The electronics of a small tracked robot lie in a well between two side plates. This part closes the well from above and is lifted off by hand to reach the board.

Requirements, from the middle of the well:

- It rests on two rails whose flat tops are centred 69 mm to each side and run 47.5 mm forward and rearward. It must cover their whole length.
- Each rail holds two magnets, 6 mm across and flush with its top, 40.5 mm ahead of and behind the middle. They are to pull on matching 6 x 2 mm magnets.
- Halfway along each rail stands a peg 5.4 mm across and 1.8 mm high, which takes any sideways push.
- The side plates' inner faces are 150 mm apart. A switch stands 56.5 mm ahead of the middle.
- It stays on when the robot tilts 45 degrees.
- Dry rooms; one lid a year.

A flat sheet is enough, since magnets hold it and pegs locate it. I rout it from 4 mm plywood, which is cheap, stiff and does not conduct above an open board.

It is 149 mm wide, which leaves 0.5 mm to each side plate, and 107 mm long. That overhangs the rails by 6 mm at each end and stops 3 mm short of the switch.

The underside has six round pockets, all 6.2 mm across and 2 mm deep. Four take the glued magnets, flush, so that they meet those in the rails face to face. The other two drop over the pegs with 0.4 mm of play all round, and the pegs do not touch bottom. With one pocket size, a single program and cutter make them all. The lid is routed face down, pockets first and outline last, while the sheet is still held. Under each pocket 2 mm of wood remain.

CAD program (CadQuery, mm):

```python
"""Lid, as it lies on the rails: X runs across from the middle of the well, Y rearward, Z up from the underside. The middle of the well is at Y = 182.5."""

import cadquery as cq

MAGNET_T = 2
MAGNET_POCKET = 6.2
HALF = 75
BLOCK_W = 12
BLOCK_X = HALF - BLOCK_W / 2
LID_Y = (129, 236)
LID_W = 149
LID_T = 4
MAGNET_Y = (142, 223)

LID_MIDDLE = sum(LID_Y) / 2
LID_MAGNETS = [(s * BLOCK_X, y) for s in (1, -1) for y in MAGNET_Y]
LID_POCKETS = [*LID_MAGNETS, (BLOCK_X, LID_MIDDLE), (-BLOCK_X, LID_MIDDLE)]

pockets = cq.Workplane("XY").pushPoints(LID_POCKETS).circle(MAGNET_POCKET / 2).extrude(MAGNET_T)

lid = (
    cq.Workplane("XY")
    .center(0, LID_MIDDLE)
    .rect(LID_W, LID_Y[1] - LID_Y[0])
    .extrude(LID_T)
    .cut(pockets)  # for the magnets and the rails' pegs
)

result = lid
```
